Under the nose of a rover, a bracket holds the socket through which it is charged and tested; two a year. It hangs from the flat 4 mm floor plate. Two 5 mm cables come down through a grommet in a 14 mm hole, which passes floor and bracket together, and the plate's front edge is 35.5 mm ahead of that hole. The socket faces straight down, 74 mm to the left of the hole. It needs a 16.4 mm opening and a nut 20 mm across flats, and its thread is 12 mm long, wall included; the cables must bend over to it from above. Plugging in by hand pushes up with 100 N. Rocks pass below, so the bracket may hang no more than 68 mm under the floor.

Every millimetre of height costs ground clearance, so the cables' bend sets the size. A channel 50 mm high leaves 42 mm inside: 8 for the end of the socket's thread and 34 for the cables to turn over it.

I cut it from 4 mm 5052-H32 sheet and bend it twice, with an inside radius of 4 mm, to be proved by a trial bend. It is 135 mm long with 45 mm legs. The open side faces rearward, so the nut and the cables can be reached, and the closed web faces forward.

Four M4 screws come down through the floor into threads in the upper leg, grouped round the cable hole. The lower leg holds the socket.

Three windows pierce the web. Plugging in bends it there with 100 N × 27 mm; if only the two bars beside the socket worked, 18 mm wide together, they would see 56 MPa. The alloy yields at about 190.

CAD program (CadQuery, mm):

```python
"""Umbilical bracket, drawn where it sits in the rover: x runs to the left, y to the rear, z up from the ground.

The floor's underside is at z = 318, and the cable hole at x = 198, y = -866.
"""

import cadquery as cq

FLOOR_Z = 322
BELLY_T = 4
LARGE_GROMMET = (11, 14)
UMBILICAL_T = 4
UMBILICAL_X, UMBILICAL_Y, UMBILICAL_Z, UMBILICAL_LEG, UMBILICAL_WAY = (165, 300), -895, 268, 45, (198, -866)


def grid(xs, ys):
    return [(x, y) for x in xs for y in ys]


UMBILICAL_SCREW_SIZE = 4
UMBILICAL_SCREWS = grid((178, 218), (-880, -860))
UMBILICAL = (272, UMBILICAL_WAY[1])

left, right = UMBILICAL_X
top = FLOOR_Z - BELLY_T
width, height = right - left, top - UMBILICAL_Z

inside = (
    cq.Workplane("XY", origin=(left, UMBILICAL_Y + UMBILICAL_T, UMBILICAL_Z + UMBILICAL_T))
    .box(width, UMBILICAL_LEG - UMBILICAL_T, height - 2 * UMBILICAL_T, centered=False)
    .edges("|X and <Y")
    .fillet(UMBILICAL_T)
)
bracket = (
    cq.Workplane("XY", origin=(left, UMBILICAL_Y, UMBILICAL_Z))
    .box(width, UMBILICAL_LEG, height, centered=False)
    .edges("|X and <Y")
    .fillet(2 * UMBILICAL_T)
    .cut(inside)
)

for x0, x1 in ((175, 198), (206, 232), (240, 290)):
    window = (
        cq.Workplane("XY", origin=(x0, UMBILICAL_Y, UMBILICAL_Z + 17))
        .box(x1 - x0, UMBILICAL_T, height - 2 * 17, centered=False)
        .edges("|Y")
        .fillet(3)
    )
    bracket = bracket.cut(window)

result = (
    bracket.copyWorkplane(cq.Workplane("XY", origin=(0, 0, top)))
    .pushPoints(UMBILICAL_SCREWS)
    .hole(UMBILICAL_SCREW_SIZE, UMBILICAL_T)
    .pushPoints([UMBILICAL_WAY])
    .hole(LARGE_GROMMET[1], UMBILICAL_T)
    .copyWorkplane(cq.Workplane("XY", origin=(0, 0, UMBILICAL_Z + UMBILICAL_T)))
    .pushPoints([UMBILICAL])
    .hole(16.4, UMBILICAL_T)
)
```
